Subject: fixed half of a folding arm's hinge, for a quadcopter. Datum: the hinge's parting plane on the arm's axis, z outward, x toward the pin.

- Frame post: a 22 mm bore from z -57.5 to -44.5. Two M3 screws enter it horizontally at z -51.
- Swinging half: a tongue 4.8 mm thick, rounded 6 mm about a 3 mm pin at x 8.2, z 0, along y. This half is 24.8 mm across up to z 10.5, and cut back to z 9 beside the tongue, beyond x 2. A 1 mm rubber friction washer sits on each side, to be squeezed by a fifth. It folds 135°, and your part stops it there.
- Union nut: M26 x 1, engaging between z -13 and -5; bore 24.92 mm over the joint. It pulls with about 600 N.
- Sponge seal: 23 mm bore, z -19 to -16.
- Leads: a plug of 10 x 5.2 mm must pass through.

The pin leans 20° from upright, to one side on two arms and to the other on two. Thrust is 31 N, 219 mm out. 2,000 a year, one part for all.

Thrust bends the part with 31 N x 263 mm = 8.2 N m at the post. A 23 x 20 mm tube sees 16 MPa there, so the fine ears and the thread are what call for 7075.

Lathe work gives the 21.96 mm spigot for bonding, the seal's seat and the M26 x 1 thread. The thread lies behind the joint, and the joint is 24.8 mm across, so the nut slides over it.

Milling gives the fork. Its slot is 6.4 mm wide: tongue and two washers make 6.8, so each washer gives up 0.2 mm. The ears are 2.8 mm thick and bevelled, to lead the washers in. The pin is bonded in a 3.03 mm hole, so the ears bear no press fit. The slot's floor stops the folded arm.

The 11.6 mm lead bore passes the plug's 11.3 mm diagonal, 3.6 mm off centre. Two cross holes, 20° to either side, let one part serve both hands.

The model, in FreeCAD:

```python
"""Hinge root."""

import math
import FreeCAD as App
import Part
from FreeCAD import Vector

HINGE_R = 131  # from the aircraft's centre to the hinge
FOLD_TILT = 20  # front arms fold upward, rear arms downward
POST_R = 80
POST_T = 13
SPIGOT_D = 22
NECK_D = 23
ROOT_BORE = 20
HINGE_D = 24.8
HINGE_BORE = 11.6
COLLAR_THREAD = 26
PIN_X = 8.2
PIN_D = 3
EAR_R = 4
FORK_W = 6.4
EAR_OUT = 6
FORK_LEAD = 0.6
TONGUE_R = 6
BORE_X = PIN_X - TONGUE_R - HINGE_BORE / 2
PIN_SLIP = 0.03
FORK_DEPTH = 9.35
STOP_X = 11.6
STOP_Z = -11
STEP_X = 2
STEP_R = 2.4
SPIGOT_Z = POST_R - HINGE_R
ROOT_THREAD_Z = (-13, -4.6)
ROOT_END = SPIGOT_Z - POST_T / 2
ROOT_FLOOR = -4.5
ROOT_OUTSIDE = [(SPIGOT_D - 0.64, ROOT_END), (SPIGOT_D - 0.04, ROOT_END + 0.3), *[(d, ROOT_END + POST_T) for d in (SPIGOT_D - 0.04, NECK_D)], (NECK_D, -16),
                (COLLAR_THREAD, -16), (COLLAR_THREAD, -15), (24.6, -15), (24.6, ROOT_THREAD_Z[0]), *[(COLLAR_THREAD, z) for z in ROOT_THREAD_Z], (HINGE_D, -4), (HINGE_D, EAR_R)]
ROOT_INSIDE = [(ROOT_BORE, ROOT_END), (ROOT_BORE, ROOT_FLOOR), (0, ROOT_FLOOR), (0, EAR_R)]


def tan(angle):
    return math.tan(math.radians(angle))


def outline(points):
    return Part.Face(Part.makePolygon([*points, points[0]]))


def section(outside, inside):
    """Half the section of a turned piece, to revolve about z."""
    return outline([Vector(d / 2, 0, z) for d, z in [*outside, *inside[::-1]]])


def block(xs, ys, zs):
    return Part.makeBox(xs[1] - xs[0], ys[1] - ys[0], zs[1] - zs[0], Vector(xs[0], ys[0], zs[0]))


def ear_sketch(radius, y):
    """The knuckle round the hinge pin, which stands out of one half toward the other."""
    start, end = Vector(PIN_X + radius, y, 0), Vector(PIN_X - radius, y, 0)
    knuckle = Part.Arc(start, Vector(PIN_X, y, radius), end).toShape()
    below = Part.makePolygon([end, Vector(-20, y, 0), Vector(-20, y, -80), Vector(20, y, -80), Vector(20, y, 0), start])
    return Part.Face(Part.Wire([knuckle, *below.Edges]))


root = section(ROOT_OUTSIDE, ROOT_INSIDE).revolve(Vector(0, 0, 0), Vector(0, 0, 1), 360)
root = root.common(ear_sketch(EAR_R, -20).extrude(Vector(0, 40, 0)))
root = root.cut(Part.makeCylinder(HINGE_BORE / 2, EAR_R - ROOT_FLOOR, Vector(BORE_X, 0, ROOT_FLOOR)))
root = root.cut(block((0, 20), (-FORK_W / 2, FORK_W / 2), (-FORK_DEPTH, 9)))  # its floor stops the folded arm
root = root.cut(block((STOP_X, 20), (-20, 20), (STOP_Z, 9)))  # which bears on this flat's edge, and not on the thread

lead = FORK_W / 2 + FORK_LEAD
lead_in = outline([Vector(0, -lead, EAR_R), Vector(0, 0, EAR_R - lead / tan(30)), Vector(0, lead, EAR_R)])
root = root.cut(lead_in.extrude(Vector(20, 0, 0)))  # leads the washers in

for ys in ((EAR_OUT, EAR_OUT + 20), (-EAR_OUT - 20, -EAR_OUT)):
    step = block((STEP_X, STEP_X + 20), ys, (-3, 6))
    root = root.cut(step.makeFillet(STEP_R, [e for e in step.Edges if e.BoundBox.ZLength > 8]))

# the pin is bonded, so the ears bear no press
root = root.cut(Part.makeCylinder((PIN_D + PIN_SLIP) / 2, 30, Vector(PIN_X, -15, 0), Vector(0, 1, 0)))

for a in (FOLD_TILT, -FOLD_TILT):  # two screws in the post clock it, for either hand
    axis = App.Rotation(Vector(0, 0, 1), a).multVec(Vector(1, 0, 0))
    root = root.cut(Part.makeCylinder(3.1 / 2, 30, Vector(0, 0, SPIGOT_Z) - axis * 15, axis))

result = root.removeSplitter()
Part.show(result)
```
